- Rear corner post of a frame that carries a vacuum chamber on its deck. It stands 924.5 mm high; all heights are from its foot.
- Opening side: cross tubes, 50 deep and 40 high, at foot and head; shelf brackets at 306 to 336 and 544 to 574; flat bars centred at 287 and 527.
- Front face: side tubes, 30 wide and 50 high, at foot and head; an earth stud at 237.
- Also on the front face: cable clamps with M4 screws, 8 mm off the middle. One is at 272, away from the opening; two are at 422 and 742, towards it.
- Rear face: removable covers with M4 screws on the middle line, at 72, 212, 272 and 882.
- Load: half of a 450 kg machine, standing on two posts of four on an uneven floor: 225 × 9.81 / 2 = 1.1 kN.
- Dry laboratory, 15 to 30 °C. 20 a year.

Most of this post's work is to offer flat faces: tubes, brackets and bars are welded to it, and covers and cable clamps are screwed on. Box tube of 30 × 50 × 2 in S235 gives those faces as bought, so the post is only sawn to length and drilled.

The section matches its neighbours. The 50 mm side takes the full depth of the cross tubes, and the 30 mm side the full width of the side tubes, so their ends can be welded all round.

The seven M4 screws thread straight into the wall. Two millimetres hold 2 / 0.7 = almost three turns, enough for sheet covers and a cable, and no nut has to be held inside a closed tube.

The weakest section lies 272 mm up, where a cover's hole and a clamp's hole face each other. There 281 mm² remains, and 1,100 / 281 = 4 MPa. Strength therefore doesn't set the size.

CAD program (OpenSCAD, mm):

```openscad
// Low rear post. The origin is at its middle, 462.3 above its foot; x points to the opening, y to the rear.
// The screws' and grips' heights below are listed from the floor, which lies 88 under the foot.

$fn = 96;

U = 44.45;
LOW_UNITS = 19;
BAY_X = 280;
OPENING = 486;
POST_W = 30;
POST_D = 50;
CROSS_H = 40;
TUBE_WALL = 2;
TUBE_R = 3;
BASE_Z = 28;
BASE_H = 60;
FRAME_Z = BASE_Z + BASE_H;
SILL_Z = FRAME_Z + CROSS_H;
LOW_HEAD = SILL_Z + LOW_UNITS * U;
LOW_TOP = LOW_HEAD + CROSS_H;
INNER_POST = BAY_X - (OPENING + POST_W) / 2;
SERVICE_SCREWS = [160, 300];
LOW_COVER_SCREWS = [360, 970];
GRIP_OFF = 9;
GRIP_SCREW = 17;  // from the middle of the grip
// x and z of each grip, and the angle from x towards z at which its screw sits
GRIPS = [
    [INNER_POST + 4, 372, 225],       // riser entry
    [INNER_POST - GRIP_OFF, 510, 0],  // riser foot
    [INNER_POST - GRIP_OFF, 830, 0],  // riser low
];
SCREW_D = 4;

middle_z = (FRAME_Z + LOW_TOP) / 2;
length = LOW_TOP - FRAME_Z;
eps = 0.01;

// A rectangle with corner radius r.
module rounded(w, h, r) {
    offset(r = r) square([w - 2 * r, h - 2 * r], center = true);
}

module box_tube(w, h, length, wall = TUBE_WALL, r = TUBE_R) {
    linear_extrude(length, center = true)
        difference() {
            rounded(w, h, r);
            rounded(w - 2 * wall, h - 2 * wall, r - wall);
        }
}

// A hole along y through the wall whose back face is at y.
module drill(d, x, y, z) {
    translate([x, y + eps, z])
        rotate([90, 0, 0])
            cylinder(d = d, h = TUBE_WALL + 2 * eps);
}

difference() {
    box_tube(POST_W, POST_D, length);

    // service panel and cover screws, in the back
    for (z = concat(SERVICE_SCREWS, LOW_COVER_SCREWS))
        drill(SCREW_D, 0, POST_D / 2, z - middle_z);

    // cable clamp screws, in the front
    for (g = GRIPS)
        drill(SCREW_D,
              g[0] + GRIP_SCREW * cos(g[2]) - INNER_POST,
              TUBE_WALL - POST_D / 2,
              g[1] + GRIP_SCREW * sin(g[2]) - middle_z);
}
```
